A lamp tower stands on an open steel collar; this is the collar's base, 20 a year.

Datum: the collar's axis. Four curved walls of 2 mm steel stand on it, outer radius 155 mm, centred at 0, 90, 180 and 270 degrees and each 56 degrees wide. Each has a tab below, 8 degrees wide and 2.5 mm long. M6 screws at (±121, ±70) hold the base down on four 30 mm discs. They also earth the collar, since the lamps' cables pass through it.

On each diagonal stands a motion sensor's bracket, with two M3 screws 107 mm out and 11 mm to either side. Its foot reaches in to a radius of 98 mm. The screws can't be reached from below.

Keep the middle open to a radius of 80 mm for cables and a radio. Switches begin at a radius of 190 mm.

When the tower is pulled, each M6 screw holds 375 N, about 15 mm from the nearest wall's end.

A flat ring does all of this: 3 mm S235, cut by laser, welded to the walls and coated with them. The M6 holes are masked for this, so that the screws' heads seat on bare steel and earth the collar.

The pull bends the ring between screw and wall: 375 × 15 = 5.6 N m. Over a strip about 40 mm wide that is some 95 MPa, which 3 mm of mild steel takes. The same thickness gives an M3 thread six turns, so the brackets' eight holes are tapped in the ring and need no nuts below.

Four slots take the walls' tabs, with 0.2 mm of play at each curved face and 0.27 mm at each end, so the collar locates itself for welding. A 2.5 mm tab ends 0.5 mm short of the underside.

The bore is 190 mm. That clears the cables and still carries the brackets' feet to their inner ends. Outside, 340 mm leaves a 15 mm ledge round the walls and stays 20 mm from the switches.

The part in FreeCAD (millimetres):

```python
"""Foot ring."""

import math
import FreeCAD as App
import Part
from FreeCAD import Vector

SIDES = (-1, 1)
AXES = (0, 90, 180, 270)
DIAGONALS = (45, 135, 225, 315)
CLEAR = {2: 2.2, 3: 3.4, 4: 4.5, 5: 5.5, 6: 6.6, 8: 9, 12: 12.2, 16: 16.5}
DISC_D, FOOT_T = 340, 3
COLLAR_D = 310
WEB_T = 2
TAB_ANGLE = 8
TAB_PLAY = 0.2
COLLAR_BOLT = (121, 70)  # in the windows, beside the sensors
FOOT_BORE = 190
SENSOR_R = 128
BRACKET_HOLES = (21, 11)
Z = Vector(0, 0, 1)


def polar(radius, angle):
    return Vector(radius * math.cos(math.radians(angle)), radius * math.sin(math.radians(angle)), 0)


def turned(x, y, angle):
    return App.Rotation(Z, angle).multVec(Vector(x, y, 0))


def grid(centre, pitch):
    return [Vector(centre[0] + i * pitch[0] / 2, centre[1] + j * pitch[1] / 2, 0) for i in SIDES for j in SIDES]


COLLAR_BOLTS = grid((0, 0), (2 * COLLAR_BOLT[0], 2 * COLLAR_BOLT[1]))
BRACKET_SCREWS = [turned(SENSOR_R - BRACKET_HOLES[0], s * BRACKET_HOLES[1], a) for a in DIAGONALS for s in SIDES]


def holes(points, d):
    """Round holes, as cylinders."""
    return [Part.makeCylinder(d / 2, FOOT_T, point) for point in points]


def arc_band(inner, outer, sweep):
    """A piece of a ring, symmetric about the x axis."""
    a = sweep / 2
    wire = Part.Wire([
        Part.Arc(polar(outer, -a), polar(outer, 0), polar(outer, a)).toShape(),
        Part.LineSegment(polar(outer, a), polar(inner, a)).toShape(),
        Part.Arc(polar(inner, a), polar(inner, 0), polar(inner, -a)).toShape(),
        Part.LineSegment(polar(inner, -a), polar(outer, -a)).toShape(),
    ])
    return Part.Face(wire).extrude(Vector(0, 0, FOOT_T))


def tab_slots(outer):
    slot = arc_band(COLLAR_D / 2 - WEB_T - TAB_PLAY, outer, TAB_ANGLE + TAB_PLAY)
    return [slot.rotated(Vector(0, 0, 0), Z, angle) for angle in AXES]


ring = Part.makeCylinder(DISC_D / 2, FOOT_T)
ring = ring.cut(Part.makeCylinder(FOOT_BORE / 2, FOOT_T))
ring = ring.cut(tab_slots(COLLAR_D / 2 + TAB_PLAY))
ring = ring.cut(holes(COLLAR_BOLTS, CLEAR[6]))
ring = ring.cut(holes(BRACKET_SCREWS, 3))  # M3

result = ring
Part.show(result)
```
